This plate is the backbone of a 54 g indoor racing quadcopter. Datum: the centre of its underside, x toward the tail.

- Four upright motors, 8.5 mm across, at x, y = ±32, starting 10 mm below. Their 55 mm propellers blow down past the plate.
- M2 screws into 4.5 mm spacers below, at x = -14.7 and 16.3, y = ±12.5.
- A camera board, 11.4 x 1 mm, upright across x = -26.8. It rises 0.9 mm above the datum and needs holding.
- A 20 mm wide battery on top, under a 3.6 mm band round the plate at x = 2.6.
- Ways through for 1.1 mm aerials at (5.25, ±10.4), for a 1.8 mm stem at (-9.2, -11.3) whose 4.5 mm tip enters from below, and to a switch near x = -16.

A tilted landing lifts one motor with 13 N. We need 10,000 a year, cheaply.

Aerials pass through the plate, so I want a stiff sheet that doesn't conduct: bare 1.6 mm glass-epoxy, routed in one pass without tooling.

Each arm is a pair of ribs 2.1 to 2.3 mm wide, which lets the air through. The 13 N acts about 26 mm from the nearest screw, on a section modulus of 1.86 mm³, which gives 180 MPa. The rib roots will see more, so they need a test.

The arms end in 13.6 mm rings with 8.55 mm bores. Four notches take glue, and the lands between them centre the motor. The open arm slot lets the stem's tip up with a small sidestep. The band lies in the waist between the arms.

A 12.8 x 1.3 mm slot holds the camera board; its round ends lie beyond the board's corners. Two narrow slots pass the aerials, and a 13 x 15 mm window reaches the switch.

CAD program (CadQuery, mm):

```python
"""Top plate."""

import cadquery as cq

ARM = 32  # motor axes from the middle, in x and y
MOTORS = [(-ARM, -ARM), (-ARM, ARM), (ARM, ARM), (ARM, -ARM)]
SCREW_HOLE = 2.2
TOP_T = 1.6
POST_FRONT, POST_REAR, POST_Y = -14.7, 16.3, 12.5
POSTS = [(x, side * POST_Y) for x in (POST_FRONT, POST_REAR) for side in (-1, 1)]
NOSE_X, NOSE_Y, NOSE_R = -29.5, 8, 2.5
TAIL_X = 20
WAIST_Y = 13
EAR_R = 2.3
RING_D, RING_BORE = 13.6, 8.55  # the four lands of the bore centre an 8.5 motor can
NOTCH_D, NOTCH_AT = 1.2, 4.4  # glue notches round each bore
CORNER_R = 0.9
SLOT_Y = 9.9  # inner edge of the arm slots
BAND_X = 2.6
STRAP_X, STRAP_Y, STRAP_SLOT = 1.2, 10.4, (9.6, 1.5)
TOP_EDGE = [(NOSE_X, NOSE_Y), (-17.2, 10.2), (-35, 28), (-28.3, 35), (BAND_X - 2.1, WAIST_Y),
            (BAND_X + 2.1, WAIST_Y), (28.6, 34.8), (35.4, 28), (TAIL_X, 11.1)]
FRONT_SLOT = [(-30.5, 26.7), (-26.4, 30.9), (-5.5, 14.9), (-5.5, SLOT_Y), (POST_FRONT + EAR_R, SLOT_Y),
              (POST_FRONT + EAR_R, POST_Y), (POST_FRONT - 1.6, POST_Y)]
REAR_SLOT = [(31, 26.4), (27.3, 30.7), (7.3, 12.5), (7.3, SLOT_Y), (POST_REAR - EAR_R, SLOT_Y),
             (POST_REAR - EAR_R, POST_Y), (POST_REAR + 2, POST_Y)]
WINDOW_X, WINDOW_SIZE, WINDOW_R = -16.5, (13, 15), 2  # gives a way to the channel switch
CAMERA_BOARD_T = 1
CAMERA_X = -26.3
CAMERA_BOARD = (14, 11.4)  # high and wide; its upper and lower edges stand in a slot of each plate
CAMERA_SLOT = (CAMERA_BOARD[1] + 1.4, CAMERA_BOARD_T + 0.3)  # its round ends lie beyond the board's corners


def both_sides(half):
    """A closed outline from its half on the +y side."""
    return half + [(x, -y) for x, y in reversed(half)] + half[:1]


def is_nose(edge):
    """Whether an upright edge is a corner of the nose."""
    c = edge.Center()
    return abs(c.x - NOSE_X) < 0.01 and abs(c.y) < SLOT_Y


def is_corner(edge):
    """Whether the outline has a kink at an upright edge, the nose left out."""
    c = edge.Center()
    # the slot walls run smoothly into the ears
    on_ear = abs(abs(c.y) - POST_Y) < 0.01 and min(abs(c.x - x) for x in (POST_FRONT, POST_REAR)) < EAR_R + 0.01
    on_ring = abs(abs(c.y) - ARM) < 0.01
    return not (is_nose(edge) or on_ear or on_ring)


outline = cq.Sketch().polygon(both_sides(TOP_EDGE)[::-1])
for slot in (FRONT_SLOT, REAR_SLOT):
    for side in (1, -1):
        outline = outline.polygon([(x, side * y) for x, y in slot + slot[:1]], mode="s")
outline = (
    outline
    .push(MOTORS).circle(RING_D / 2).reset()
    .push(POSTS).circle(EAR_R).reset()
    .clean()
)

window = (
    cq.Workplane("XY", origin=(WINDOW_X, 0, 0))
    .rect(*WINDOW_SIZE)
    .extrude(TOP_T)
    .edges("|Z").fillet(WINDOW_R)
)

notches = [(x + dx, y + dy) for x, y in MOTORS
           for dx, dy in ((NOTCH_AT, 0), (0, NOTCH_AT), (-NOTCH_AT, 0), (0, -NOTCH_AT))]

plate = cq.Workplane("XY").placeSketch(outline).extrude(TOP_T)
plate = plate.edges("|Z").filter(is_corner).fillet(CORNER_R)
plate = plate.edges("|Z").filter(is_nose).fillet(NOSE_R)
plate = (
    plate.cut(window)
    .pushPoints([(STRAP_X, STRAP_Y), (STRAP_X, -STRAP_Y)]).slot2D(*STRAP_SLOT).cutBlind(TOP_T)
    .pushPoints([(CAMERA_X - CAMERA_BOARD_T / 2, 0)]).slot2D(*CAMERA_SLOT, 90).cutBlind(TOP_T)
    .pushPoints(MOTORS).circle(RING_BORE / 2).cutBlind(TOP_T)
    .pushPoints(notches).circle(NOTCH_D / 2).cutBlind(TOP_T)
    .pushPoints(POSTS).circle(SCREW_HOLE / 2).cutBlind(TOP_T)
)

result = plate
```
